- Closes the water tank of a robot mop's pull-out box for good, and must stay watertight.
- Datum: centre of the box's front edge, at the rim; y to the rear, z up, mm.
- Box: ABS, x ±96; its rear follows radius 157.7 about (0, -81.2). Side walls are 2 thick, the tank's inner walls 1.8. Round the tank they carry a ridge 0.6 wide and 0.3 high, which melts in the weld.
- Beside the dust lid, at x 77.8 to 94, the box has a dry room for leads. The lid covers it too, but its other walls carry no ridge.
- A separate dust lid fills x -55 to 76, from the front to y 48.3.
- The robot's shell passes 2.5 above the rim.
- Filled at (-75, 20.8) through a 14 hole. Its rubber stopper has a flange 1.2 thick and 19 across with a pull tab to the rear, and buttons behind a neck 1.5 deep.
- A sprung latch, 15.4 wide at y 57.6 to 73.8, pushes up against the lid with 3 N. It slides in a well at y 57.3 to 74.1, whose front wall is 1.8 thick. Its catch, 11.8 wide, rises at y 58.8 to 63.8. A finger presses it from y 68.3 back.
- 60,000 a year.

A joint that is never opened can be welded, so the lid is ABS like the box and is joined ultrasonically round the tank. Short ribs under it drop inside the walls with 0.1 mm of play and hold it on all sides for the weld. The one at x ±6 and y 54.1 to 55.4, just ahead of the well's front wall, stops it toward the rear. Without that rib the lid could slide 0.4 mm, and would then clamp the latch's catch against the rear of its well.

The leg over the dry room, 20 mm wide and 48 mm long, finds no ridge on the box. Unwelded, its end can lift and catch on the shell. So the box's designer is asked for the same ridge, 0.6 mm wide and 0.3 mm high, on that room's other walls, 0.6 mm from their inner edges, where it joins the tank's. The lid is flat above them, and one weld then takes in both rooms.

The plate is 2 mm thick, which leaves 0.5 mm under the shell. A bevel on the front edge finds the way in.

The stopper must not stand proud, so it lies in a hollow 1.2 mm deep, longer than its tab to admit a fingernail. The floor there is 1.5 mm thick, the neck that the stopper needs. It hangs only 0.7 mm below the rim, so little air is trapped when filling.

The catch passes an opening 12.4 mm wide, and a slot 16 mm wide admits the finger. The bridge between them is 4.3 mm wide and stops the latch: 3 N at its middle gives about 4 MPa.

It is moulded flat and gated at the front edge.

CAD program (CadQuery, mm):

```python
"""Tank lid. The origin lies 81.2 ahead of the brief's datum and 70.4 below it."""

from math import asin, cos, radians, sin, tan
import cadquery as cq

WALL, THIN, SEAM, DRAFT = 2, 1.5, 0.2, 0.6
BODY_R = 158
TOP_Z = 75
BOX_X, BOX_Y, BOX_Z = 96, 81.2, 70.4  # at its rim
DUST_X = (-55, 76)
DUST_Y = 129.5
FILL, FILL_D, CAP_T = (-75, 102), 14, 1.2
TOWER_X, TOWER_Y = 8, (138.5, 155.3)  # the latch's well
CATCH_Y = 145
SCOOP_Y = 149.5
PARTITION = 1.8

BOX_R = BODY_R - 0.3


def block(x0, x1, y0, y1, z0, z1):
    return cq.Workplane("XY", origin=(x0, y0, z0)).box(x1 - x0, y1 - y0, z1 - z0, centered=False)


def cap_plan(z, grow=0, tab=14):
    """The outline of a taut band round the cap and its tab, at height z."""
    r, tab_r = FILL_D / 2 + 2.5 + grow, 4 + grow
    a = asin((r - tab_r) / tab)
    return (
        cq.Workplane("XY", origin=(*FILL, z))
        .moveTo(r * cos(a), r * sin(a))
        .lineTo(tab_r * cos(a), tab + tab_r * sin(a))
        .threePointArc((0, tab + tab_r), (-tab_r * cos(a), tab + tab_r * sin(a)))
        .lineTo(-r * cos(a), r * sin(a))
        .threePointArc((0, -r), (r * cos(a), r * sin(a)))
        .close()
    )


CAP_Z = BOX_Z + WALL - CAP_T
FILL_NECK_Z = CAP_Z - THIN  # water rises no higher than the filling neck's lower edge; 220 ml lie under it

dust = block(*DUST_X, 0, DUST_Y, BOX_Z - 1, TOP_Z).edges("|Z and >Y").fillet(3)
lid = (
    block(-BOX_X, BOX_X, BOX_Y, 200, BOX_Z, BOX_Z + WALL)
    .edges("|Z and <Y").fillet(4)
    .intersect(cq.Workplane("XY", origin=(0, 0, BOX_Z)).circle(BOX_R).extrude(WALL))
    .cut(dust)
)

for x0, x1, y0, y1 in [
    (-BOX_X + WALL + 0.1, -BOX_X + 3.4, 88, 116),
    (BOX_X - 3.4, BOX_X - WALL - 0.1, 88, 116),
    (14, 48, DUST_Y + PARTITION + 0.1, DUST_Y + PARTITION + 1.4),
    (-48, -14, DUST_Y + PARTITION + 0.1, DUST_Y + PARTITION + 1.4),
    (-6, 6, TOWER_Y[0] - PARTITION - 1.4, TOWER_Y[0] - PARTITION - 0.1),  # the last rib stops the lid toward the rear
]:
    lid = lid.union(block(x0, x1, y0, y1, BOX_Z - 2, BOX_Z))

catch = block(-6.2, 6.2, CATCH_Y - 5.1, CATCH_Y + SEAM, BOX_Z - 1, TOP_Z)
scoop = block(-TOWER_X, TOWER_X, SCOOP_Y, 200, BOX_Z - 1, TOP_Z).edges("|Z and <Y").fillet(2)
lid = lid.cut(catch).cut(scoop)

# The bevel on the lid's front edge, which finds the way under the top shell
lead_in = (
    cq.Workplane("YZ")
    .polyline([(BOX_Y - 0.1, BOX_Z + 0.8), (BOX_Y + 3, BOX_Z + WALL + 0.05), (BOX_Y - 0.1, BOX_Z + WALL + 0.05)])
    .close()
    .extrude(200, both=True)
)
lid = lid.cut(lead_in)

# The filling neck, in a hollow that takes the cap and a fingernail
lid = lid.union(cap_plan(FILL_NECK_Z, 1.8, 19).extrude(BOX_Z - FILL_NECK_Z))
lid = lid.cut(cap_plan(CAP_Z, 0.3, 19).extrude(CAP_T))
bore = (
    cq.Workplane("XZ", origin=(*FILL, 0))
    .polyline([
        (0, CAP_Z),
        (FILL_D / 2 + 0.5, CAP_Z),
        (FILL_D / 2, CAP_Z - 0.5),
        (FILL_D / 2 - THIN * tan(radians(DRAFT)), FILL_NECK_Z),
        (0, FILL_NECK_Z),
    ])
    .close()
    .revolve(360, (0, 0, 0), (0, 1, 0))
)
lid = lid.cut(bore)

result = lid
```
